A router's spindle lock is a flat steel plate, 25 mm wide and 2 mm thick, that slides 2.5 mm forward on a cast face, and this part keeps it from lifting. From the spindle's axis, and 2.2 mm above that face, the casting offers guide rails from 14 to 8 mm behind and 8 to 13 mm in front, their inner sides 12.8 mm off the middle, and M3 threads 10.6 mm in front and 16 mm to each side; an 18 mm collar spins up through the middle, the motor's posts stand from 7.3 mm behind to 7.3 mm in front and begin 15.8 mm to each side, the plate bends up into its tab 14.5 mm in front, and a fan turns 4.8 mm above the rails. The user pulls that tab with up to 25 N, 14 mm above the plate, which tips its back upward; 50,000 are needed a year.

The plate only has to be covered, so a flat stamping of DC01 sheet, zinc plated, is enough. Resting on the rails, it leaves the 2 mm plate 0.2 mm of height to slide in.

It reaches 14.2 mm behind the axis, to the rails' ends, because the pull lifts the plate at the back. The lift is about 25 x 14.3/27.7 = 13 N. The sheet is 1.5 mm thick and is weakest beside its bore, where some 10 mm of width is left. There 13 x 17 = 220 N·mm gives about 60 MPa, well within mild steel.

The bore is 21 mm, so the spinning collar has 1.5 mm of room all round. Between the motor's posts the keeper is 30.2 mm wide and clears each by 0.7 mm. In front of them it widens to 38.6 mm, into two ears with 3.4 mm holes for the M3 screws. Its top stays 3.3 mm below the fan.

The part in build123d (millimetres):

```python
"""Keeper."""

from build123d import *

PLATE_SCREWS = [(10.6, -16), (10.6, 16)]
KEEPER_T = 1.5
KEEPER_BORE = 21
KEEPER_HALF = [(13.8, 19.3, 3), (7.5, 19.3, 3), (7.5, 15.1, 0.5), (-14.2, 15.1, 2)]  # x, y, radius
KEEPER_OUTLINE = KEEPER_HALF + [(x, -y, r) for x, y, r in KEEPER_HALF[::-1]]


def rounded(corners):
    with BuildSketch(mode=Mode.PRIVATE) as s:
        Polygon(*[c[:2] for c in corners], align=None)
        for x, y, r in corners:
            if r:
                fillet(s.vertices().sort_by_distance((x, y, 0))[0], r)
    return s.sketch


with BuildPart() as p:
    add(rounded(KEEPER_OUTLINE))
    extrude(amount=KEEPER_T)
    Hole(KEEPER_BORE / 2)
    with Locations(*PLATE_SCREWS):
        Hole(1.7)

result = p.part
```
